Eight of these blades drive the air in a centrifugal fan wheel that draws fume through filters. Each stands between a flat disc and a ring-shaped shroud.

- Wheel: 300 mm across, 2,800 rpm, anticlockwise seen from the shroud's side.
- Disc: steel, 3 mm thick, 300 mm across. Its top is the datum for heights.
- Shroud: steel, 1.5 mm thick. Its underside is flat at 64 mm, from a radius of 108.5 mm outward. Further in it curves up to an inlet 184 mm across.
- The blade is joined to both for good and must be placed without measuring.
- Duty: 900 to 1,270 m³/h at about 900 Pa. The flow changes as the filters fill, and the 750 W motor must not be overloaded when they are clean.
- The air is filtered and dry.
- 3,200 blades a year.

Backward-curved blades suit a flow that changes, because their power levels off as the flow rises. Each is cut by laser from 2 mm S235 and rolled to a 235 mm radius. It starts at a radius of 95 mm, at 25° to the tangent, and ends at 148 mm, just inside the disc's rim.

The leading edge is upright for 6 mm and then leans outward. It meets the shroud at 109 mm, where that has become flat, so the top edge bears along its whole length.

At 293 rad/s the blade's 0.081 kg, at a radius of 122 mm, pulls with about 850 N. Taken as a beam between disc and shroud, it sees at most 850 × 64 / 8 / 54 mm³ = 126 MPa.

Two pegs below and two above, 6 mm wide, place it in round holes. They carry no load: about 160 mm of fillet weld along both edges does, at some 5 N/mm.

The model, in OpenSCAD:

```openscad
// Impeller blade.

$fn = 1440;

SHEET = 1.5;
DECK = 2;
PLATE = 3;
PEG_W = 6;
BLADE_H = 64;
BLADE_R = 235;
BLADE_FROM = 95;
BLADE_TO = 147;
BLADE_ANGLE = 25;
DISC_PEGS = [4, 19];  // degrees along the blade
SHROUD_PEGS = [10, 20];
// above its toe the leading edge leans back so many degrees of the blade's arc, to where the shroud is flat
BLADE_TOE = 6;
BLADE_RAKE = 7;
eps = 0.01;

// Degrees of the blade's arc, which leaves its inner circle at BLADE_ANGLE and curves backward.
centre = sqrt(pow(BLADE_R, 2) + pow(BLADE_FROM, 2) - 2 * BLADE_R * BLADE_FROM * cos(BLADE_ANGLE));
function seen(r) = acos((pow(centre, 2) + pow(BLADE_R, 2) - r * r) / (2 * centre * BLADE_R));
blade_arc = round(seen(BLADE_TO) - seen(BLADE_FROM));

PEG_ARC = PEG_W / (BLADE_R - DECK / 2) * 180 / PI;
PEG_SPANS = [
    for (along = DISC_PEGS) [along, 0.5 - PLATE, eps],
    for (along = SHROUD_PEGS) [along, BLADE_H - eps, BLADE_H + SHEET]
];

// A piece of the rolled sheet, from so many degrees behind the leading edge, between two heights.
module band(start, arc, low, high) {
    translate([BLADE_FROM - BLADE_R * cos(BLADE_ANGLE), -BLADE_R * sin(BLADE_ANGLE), 0])
        rotate([0, 0, BLADE_ANGLE - start - arc])
            rotate_extrude(angle = arc)
                translate([BLADE_R - DECK, low])
                    square([DECK, high - low]);
}

// What the raked leading edge leaves out, above the toe.
module rake_cut() {
    run = 2 * BLADE_R * sin(BLADE_RAKE / 2);
    rise = BLADE_H - BLADE_TOE;
    translate([BLADE_FROM, 0, BLADE_TOE])
        rotate([0, 0, BLADE_ANGLE - 90 - BLADE_RAKE / 2])
            rotate([90, 0, 0])
                linear_extrude(height = 10 * DECK, center = true)
                    polygon([
                        [-0.1 * run, -0.1 * rise],
                        [1.1 * run, 1.1 * rise],
                        [-0.1 * run, 1.1 * rise]
                    ]);
}

// Its pegs only place it. Unbroken 2 mm fillet welds along both edges carry its 850 N, at some 5 N a millimetre.
module impeller_blade() {
    union() {
        difference() {
            band(0, blade_arc, 0, BLADE_H);
            rake_cut();
        }
        for (span = PEG_SPANS)
            band(span[0] - PEG_ARC / 2, PEG_ARC, span[1], span[2]);
    }
}

impeller_blade();
```
